- Two of these face each other in a small vice and stop a sample tube from turning while its cap is screwed.
- Tubes: upright, round, 7 to 22 mm in diameter; most are 10.8 mm.
- Torque to hold: 0.5 N m on a 10.8 mm tube.
- Closing force: 120 N, up to 200 N for wet tubes.
- The vice's two backing faces are 39.5 mm apart when open and 15.5 mm when shut.
- Each pad lies in a channel 28 mm wide and 14 mm high. The channel's closed end, behind the fixed pad, has 3.2 mm corner radii.
- Watery reagent drips on them.
- 50 a year.

Flat pads would touch a tube along only two lines and let it roll sideways. A 90° V in each pad keeps it in the middle and gives four contacts. A 10.8 mm tube bears on the V's rounded edges, 22° off the closing line, so at 120 N each carries 120 / (2 cos 22°) = 65 N. With dry friction of 0.5, the tube holds 4 × 65 × 0.5 × 5.4 mm = 0.70 N m. Wet friction may be half that, so the full 200 N is needed then, for 0.58.

The vice sets the thickness. At 7.6 mm the shut pads stop 0.3 mm apart, and open they leave 24.3 mm for a 22 mm tube. The V is 2 mm deep, and all the tubes bear on its rounded edges.

A V 4.6 mm deep would take a 10.8 mm tube on its flanks and hold it better, but would miss the closing force on a 7 mm tube. That tube would touch both Vs when the backing faces are 2 × (3.0 + 4.95) = 15.9 mm apart, and the vice is shut at 15.5 mm, so each pad would be squeezed by only 0.2 mm. Even over the pad's whole area, rubber of 5 MPa would then press with 0.2 / 7.6 × 5 × 27.6 × 12 = 44 N, not 120 N. In the 2 mm V a 7 mm tube touches the rounded edges when the backing faces are 20.6 mm apart, which leaves 2.6 mm of squeeze in each pad. The full 200 N for a wet tube takes less: the load spreads from 7 mm wide at the tube to about 14 mm at the back, through some 7 mm of rubber, so 200 / (5 × 10.5 × 12) × 7 = 2.2 mm. So shallow a V doesn't draw a dry 10.8 mm tube to the middle, since friction of 0.5 holds it up to 27° off the closing line. The gripper, which holds the tube by its cap until the vice has shut, puts it there. The machine's programmer is asked to let the gripper bring in a 10.8 mm tube 12.4 mm from the fixed pad's back, where it just touches, and to let gripper and cannula follow it as the vice shuts. Under this wider tube the load is about 14 mm wide on average, so 120 N press it 120 / (5 × 14 × 12) × 7 = 1.0 mm into the fixed pad, and 200 N 1.7 mm.

NBR grips and resists the drips. The pad has one outline, 27.6 mm wide, cut by water jet from 12 mm sheet, with back corners that fit the channel's end.

CAD program (CadQuery, mm):

```python
"""Clamp pad."""

import cadquery as cq

PAD, PAD_VEE = (7.6, 27.6, 12), 2  # thickness, width and height; depth of the 90 degree vee, shallow enough to squeeze a 7 mm tube

thick, wide, high = PAD

result = (
    cq.Workplane("XY")
    .polyline([
        (0, -wide / 2),
        (thick, -wide / 2),
        (thick, -PAD_VEE),
        (thick - PAD_VEE, 0),
        (thick, PAD_VEE),
        (thick, wide / 2),
        (0, wide / 2),
    ])
    .close()
    .extrude(high)
    # root of the vee
    .edges(cq.selectors.NearestToPointSelector((thick - PAD_VEE, 0, high / 2)))
    .fillet(1)
    # lips of the vee
    .edges(cq.selectors.BoxSelector((thick - 0.1, -PAD_VEE - 0.1, 0), (thick + 0.1, PAD_VEE + 0.1, high)))
    .fillet(2)
    # back corners
    .edges("|Z and <X")
    .fillet(3.2)
)
```
